- The wetted skin of a dispenser's piston: it seals a glass cylinder and keeps reagent off everything behind it. Heights are from its lower face.
- Cylinder: precision glass, bore 22 ±0.01 mm. At the bottom the face lands on a flat block, with up to 40 N.
- Inside sits a rigid core, 20.7 mm across, from 1.5 to 19 mm, its top edge chamfered 0.45 mm. The jacket must hold on to it when the piston sucks.
- The core carries an elastic ring, 18 x 1.5 mm, in a groove with a floor 18.5 mm across, centred at 4.7 mm. It may push outward but must stay dry.
- Stroke 79 mm, by hand, so friction should be low.
- 1 bar; strong reagents; 15 to 40 °C.
- One per dispenser, 10,000 a year.

PTFE bears the reagents and slides easily on glass. It is turned from rod in one chucking, the bore first, so bore and sealing band run true.

Only a band 1.4 mm wide rubs. It is 22.04 mm across, finished to Ra 0.4, and lies at 4.7 mm, right over the elastic ring. The rest of the skirt is 21.8 mm, clear of the glass. PTFE shrinks in the cold by more than the band's 0.04 mm oversize, so the ring must keep it out: the 20.8 mm bore leaves the 1.5 mm cord 1.15 mm, a squeeze of 23%. The wall is 0.6 mm there, thin enough to follow.

A closed floor, 1.5 mm thick, lands on the block. At the open end a bead narrows the bore to 20 mm and closes over the core's edge, 0.35 mm a side. In the cylinder the skirt can open only 0.1 mm a side, so the bead can't let go. A tapered mouth leads ring and core in.

CAD program (CadQuery, mm):

```python
"""Piston jacket."""

import cadquery as cq

BORE = 22
JACKET_D = 21.8
JACKET_BORE = 20.8
JACKET_H = 20
JACKET_FACE = 1.5
JACKET_BEAD = 0.4
BAND_D, BAND_Z, BAND_W = BORE + 0.04, 4.7, 1.4
CORE_TOP = 19


def jacket_outside():
    """Corners of the jacket's skirt, from its open end."""
    r, band, top, bottom = JACKET_D / 2, BAND_D / 2, BAND_Z + BAND_W / 2, BAND_Z - BAND_W / 2
    return [(r, JACKET_H), (r, top + 0.7), (band, top), (band, bottom), (r, bottom - 0.7), (r, 0.8), (r - 0.4, 0)]


def jacket_inside():
    """Corners of its bore, from the open end, which leads the O-ring in; the bead closes over the core, and the glass keeps it from opening."""
    r, bead = JACKET_BORE / 2, JACKET_BORE / 2 - JACKET_BEAD
    return [(r, JACKET_H), (bead, JACKET_H - 0.8), (bead, CORE_TOP - 0.1), (r, CORE_TOP - 0.1 - JACKET_BEAD), (r, JACKET_FACE)]


jacket = (
    cq.Workplane("XZ")
    .polyline([*jacket_outside(), (0, 0), (0, JACKET_FACE), *jacket_inside()[::-1]])
    .close()
    .revolve(360, (0, 0, 0), (0, 1, 0))
)

result = jacket
```
